- Lowest member of a drop-down chest door, 700 mm wide and 20 mm thick. It carries the hinge.
- Datum: door centreline, front face, and this rail's lower edge.
- Uprights stand on its top edge, 52 mm up, at the centre and 309 mm either side. Each has a tongue 62 x 6 mm and 18 mm long, centred 11 mm behind the front.
- Two 6 mm panels between them have their front faces 8 mm back. They reach 8.5 mm below the rail's top edge.
- Hinge leaf below: ten holes for 3 mm screws at 60 mm spacing, centred, 10 mm back.
- A shoe board is glued to the rear face, 7 to 16 mm up.
- Load, door open with 8 kg on it: about 130 N pressing on the lower edge, 30 N across it.
- Indoors, with grit from shoes. 300 a year.

Oak suits a rail that shows its face and holds hinge screws in its edge. It is sawn to 700 x 52 x 20 mm and worked on the router.

One groove in the top edge, 6.2 mm wide and 10 mm deep, takes both panels and leaves 1.5 mm below them. It stops 38 mm from each end, so it never shows at the door's edges.

Three mortises follow the same line at the same width, 19 mm deep, so the tongues have 1 mm for glue below them. Each is 68 mm long because its ends are round and the tongues are square.

Ten 2.1 mm pilots, 15 mm deep, enter from below. They end 18 mm under the mortises, so screws and joints do not meet. A single flute, 1.5 mm deep, runs along the front. The rear face stays flat for the shoe board.

CAD program (OpenSCAD, mm):

```openscad
// Bottom rail. z = 0 is its mid-height, 26 mm above the lower edge that the brief measures from.

$fn = 96;

FIT = 0.2;  // glue room in grooves
SMALL_SCREW = [3, 16, 2.1, 3.4];
CASE_W = 700;
FLAP_T = 20;
BOTTOM_RAIL_W = 52;
STILE_W = 82;
STILE_X = (CASE_W - STILE_W) / 2;
PANEL_Y = 8;
PANEL_T = 6;
GROOVE_W = PANEL_T + FIT;
GROOVE_DEPTH = 10;
TENON_W = STILE_W - 2 * GROOVE_DEPTH;
MORTISE_DEPTH = 19;
FLUTE_BALL = 7.938;
FLUTE_DEPTH = 1.5;
FLUTE_TO = 305;
HINGE_T = 1;
HINGE_PITCH = 60;
HINGE_HOLES = 10;
HINGE_SCREW_Y = FLAP_T / 2;
HINGE_SCREWS = [for (k = [0 : HINGE_HOLES - 1]) (k - (HINGE_HOLES - 1) / 2) * HINGE_PITCH];
eps = 0.01;

// A round-bottomed groove along x: the path of a ball between two centres.
module flute(start, end, y, ball) {
    hull()
        for (x = [start, end])
            translate([x, y, 0])
                rotate([0, 90, 0])
                    sphere(d = ball);
}

// A round-ended slot along x, between the centres of its ends, sunk from z = 0.
module slot(centres, width, depth) {
    translate([0, 0, -depth])
        linear_extrude(depth + eps)
            hull()
                for (side = [-1, 1])
                    translate([side * centres / 2, 0])
                        circle(d = width);
}

// A rail with a stopped panel groove and three mortises in its upper edge
module rail() {
    difference() {
        translate([-CASE_W / 2, 0, -BOTTOM_RAIL_W / 2])
            cube([CASE_W, FLAP_T, BOTTOM_RAIL_W]);

        translate([0, PANEL_Y + PANEL_T / 2, BOTTOM_RAIL_W / 2]) {
            slot(2 * STILE_X, GROOVE_W, GROOVE_DEPTH);
            for (x = [-STILE_X, 0, STILE_X])
                translate([x, 0, 0])
                    slot(TENON_W, GROOVE_W, MORTISE_DEPTH);
        }
    }
}

module screw_holes() {
    for (x = HINGE_SCREWS)
        translate([x, HINGE_SCREW_Y, -BOTTOM_RAIL_W / 2 - eps])
            cylinder(d = SMALL_SCREW[2], h = SMALL_SCREW[1] - HINGE_T + eps);
}

difference() {
    rail();
    flute(-FLUTE_TO, FLUTE_TO, FLUTE_DEPTH - FLUTE_BALL / 2, FLUTE_BALL);
    screw_holes();
}
```
